A drone needs a seat for its satellite positioning module, with a clear view of the sky. Datum: the craft's centre, x forward, z = 0 on the support's upper face.

- The support is a narrow bow, 2 mm thick, with two M2 clearance holes at (120, ±10).
- The module measures 25 x 24 x 6 mm. Its flat lead leaves toward the craft's centre and is up to 9 wide and 2.5 high.
- Nothing may lie over the module.
- Rotors turn below, with axes at (80, ±80); keep 64 mm away from these axes.
- Behind x = 65 the space belongs to the camera mount.
- The module weighs a few grams. The tray must not shield its signal.
- 400 a year.

Four hundred small open boxes a year don't justify a mould, and metal would shield the module. Printed PA12 is transparent to the signal and tough enough for a few grams.

The pocket is 26 x 24.8 mm and 6.5 mm deep over a 1.5 mm floor, so the module drops in with a little play and sits below the rim. The top stays open to the sky. If the module lay loose, a knock or a sharp manoeuvre could throw it into the rotors, and a lid or strap would lie over it. So a 20 mm square of double-sided acrylic foam tape sticks it to the floor. The tape is 0.25 mm thick: soft enough to bed into the grain of the print, and thin enough to leave the module 0.25 mm below the rim. A window 10 mm wide and 3 mm high in the rear wall lets the lead out toward the craft's centre.

The tray lies behind its two M2 holes, between the rotors. Its long walls are only 1.6 mm thick, which keeps the whole within 15 mm of the centre line and clear of the blades' circles. The front is thicker round the screws, which pass through the full 8 mm height. Two ears at the rear have counterbored M2 holes.

The model, in CadQuery:

```python
"""Satellite tray."""

import cadquery as cq

M2_CLEAR = 2.2
LINK_HOLE_X, LINK_HOLE_Y = 120, 10
HOLDER_H = 8


def both_sides(corners):
    """The corners and their mirror image about the x axis."""
    return [*corners, *[(x, -y) for x, y in reversed(corners) if y]]


ears = both_sides([(86.5, 12)])
tray = (
    cq.Workplane("XY")
    .polyline(both_sides([(86.5, 14), (120, 14), (123.5, 11), (123.5, 8.5), (118, 5)]))
    .close()
    .extrude(HOLDER_H)
)
tray = tray.edges("|Z").filter(lambda e: e.Center().x > 119).fillet(1.5)
tray = tray.edges("|Z").filter(lambda e: abs(e.Center().x - 118) < 0.1).fillet(2)
tray = tray.union(cq.Workplane("XY").pushPoints(ears).circle(3).extrude(HOLDER_H))

# the module is taped to this floor
pocket = (
    cq.Workplane("XY", origin=(103, 0, 1.5))
    .rect(26, 24.8)
    .extrude(HOLDER_H)
    .edges("|Z")
    .fillet(0.5)
)
tray = tray.cut(pocket)
# way out for the module's lead
tray = tray.cut(cq.Workplane("XY", origin=(88, 0, 3.5)).box(6, 10, 3))

tray = (
    tray.faces(">Z")
    .workplane(origin=(0, 0, HOLDER_H))
    .pushPoints(ears)
    .cboreHole(M2_CLEAR, 4, 1.5)
    .faces(">Z")
    .workplane(origin=(0, 0, HOLDER_H))
    .pushPoints(both_sides([(LINK_HOLE_X, LINK_HOLE_Y)]))
    .hole(M2_CLEAR)
)

result = tray
```
